A crank at a robot's elbow swings on two taper roller bearings. Design the fixed shaft that carries them.

All distances are from the seat on the forearm's bulkhead, outward.
- Seat: 154 mm recess with a 100 mm bore, free to 22 mm deep; six M10 threads on a 126 circle. Screw heads stand round it from a radius of 83.
- Bearings 30209 (45 bore, 20.75 wide), the cones' back faces outermost: from 37.9 to 58.65 and from 98.9 to 119.65.
- The crank's hub starts at 25.9, with room for a seal 85 across and 8 wide. A cap closes it at 134.9.
- Bearing play must be settable from the open end.
- Rod forces: 7.4 kN at 158 and 8.4 kN at 87, at worst in the same direction.
- Grease inside, dust outside; 120 a year.

The rods bend the shaft most where the 45 mm seat begins, at 37.9 mm: 7.4 × 120 + 8.4 × 49 = 1,300 N m, which is 145 MPa. The load reverses and there is a shoulder at that spot, so the shaft is 42CrMo4, turned, hardened and tempered, then ground. Left sharp, that corner would start fatigue cracks, and so would the one between land and flange, where 7.4 × 144 + 8.4 × 73 = 1,680 N m makes 79 MPa. So there is a 1.5 mm fillet at the cone's shoulder, the largest that a 30209 clears, and a 3 mm fillet at the flange. The stress still peaks in them, at about 2.35 × 145 = 341 MPa and 2.2 × 79 = 174 MPa. In a fillet of 1.5 mm, fatigue feels only about 85% of the rise, so the cone's shoulder counts as 1 + 0.85 × 1.35 = 2.15 times 145, which is 312 MPa. Tempered to at least 900 MPa and ground, fillets included, the steel bears about 0.5 × 900 = 450 MPa reversing, times 0.9 for the surface and 0.82 for the size, which is 330 MPa. That is enough, but at the cone's shoulder only 6% more than the worst load asks.

A 150 × 14 mm flange with six 11 mm holes bolts it down inside the ring of screw heads. A 99.96 mm spigot, 10 long, centres it.

The land next to the flange is 60 mm in diameter. It carries the lip of a 60 × 85 × 8 seal, and its end is the shoulder for the inner cone.

The bearing seat is 44.98 mm, a slip fit, because the outer cone has to move while the play is set. An M40 × 1.5 thread takes a self-locking nut for that. A relief groove lets the nut run right up to the cone. The shaft ends at 130.6, 4 mm short of the cap.

CAD program (CadQuery, mm):

```python
"""Stub shaft."""

import cadquery as cq

T38 = 38.1
CLEAR = {10: 11}  # screw holes
SLIP = 0.04
LEAD = 0.8
SNUG = 0.02
SKIM = 3

ELBOW_UNIT_HEIGHT = 120
ELBOW_UNIT_BOSS = 100
SEAT_T = T38 - 2 * SKIM
HEAD_SEAT = 120  # y of the elbow reducer's seat
FORE_SEAT = HEAD_SEAT - ELBOW_UNIT_HEIGHT
STUB_SCREWS = (126, 6)  # pitch circle, count
CRANK_NEAR = -167
CRANK_BEARING = (45, 85, 20.75)
CRANK_SEAL = (60, 85, 8)
CRANK_HUB_L = 109
CRANK_CUPS = (32.75, 73)
STUB_FLANGE, STUB_FLANGE_T = 150, 14
STUB_NUT = (40, 58, 9)
CRANK_HUB_FROM = FORE_SEAT - SEAT_T - (CRANK_NEAR + CRANK_HUB_L)  # along the stub
STUB_LAND = CRANK_HUB_FROM + CRANK_CUPS[0] - CRANK_BEARING[2]
STUB_NUT_AT = CRANK_HUB_FROM + CRANK_CUPS[1] + CRANK_BEARING[2]
RELIEF = 3
UNDERCUT = 2.3


def turned(profile):
    """A round piece about z, from (diameter, z) points."""
    return cq.Workplane("XZ").polyline([(d / 2, z) for d, z in profile]).close().revolve(360, (0, 0), (0, 1))


def threaded_end(nut, seat, at):
    """A locknut's thread and the start of the bearing seat behind it, from the free end."""
    end = at + nut[2] + 2
    return [(nut[0] - 2, end), (nut[0], end - 1), (nut[0], at - 1), (seat - 2 * LEAD, at - 1), (seat, at - 1 - LEAD)]


def relief(nut, at):
    return turned([(nut[0] - UNDERCUT, at - 1), (nut[0] + 1, at - 1), (nut[0] + 1, at - 1 + RELIEF), (nut[0] - UNDERCUT, at - 1 + RELIEF)])


STUB_D = CRANK_BEARING[0] - SNUG  # the locknut slides the cones to set their play
STUB = [*threaded_end(STUB_NUT, STUB_D, STUB_NUT_AT), (STUB_D, STUB_LAND), (CRANK_SEAL[0] - 2, STUB_LAND), (CRANK_SEAL[0], STUB_LAND - 2),
        (CRANK_SEAL[0], STUB_FLANGE_T), (STUB_FLANGE, STUB_FLANGE_T)]
STUB_SPIGOT = [(ELBOW_UNIT_BOSS - SLIP - 2 * LEAD, -10), (ELBOW_UNIT_BOSS - SLIP, LEAD - 10), (ELBOW_UNIT_BOSS - SLIP, 0), (STUB_FLANGE, 0)]
# Diameter, z and radius: at the cone's shoulder, the largest that a 30209 clears, and at the flange; ground, against fatigue
STUB_FILLETS = [(STUB_D, STUB_LAND, 1.5), (CRANK_SEAL[0], STUB_FLANGE_T, 3)]

stub = turned([(0, STUB[0][1]), *STUB, *STUB_SPIGOT[::-1], (0, STUB_SPIGOT[0][1])])
for d, z, r in STUB_FILLETS:
    stub = (
        stub.edges("%CIRCLE")
        .filter(lambda e: abs(e.radius() - d / 2) < 0.01 and abs(e.Center().z - z) < 0.01)
        .fillet(r)
    )
stub = stub.cut(relief(STUB_NUT, STUB_NUT_AT))

screw_holes = (
    cq.Workplane("XY")
    .polarArray(STUB_SCREWS[0] / 2, 0, 360, STUB_SCREWS[1])
    .circle(CLEAR[10] / 2)
    .extrude(STUB_FLANGE_T)
)
result = stub.cut(screw_holes)
```
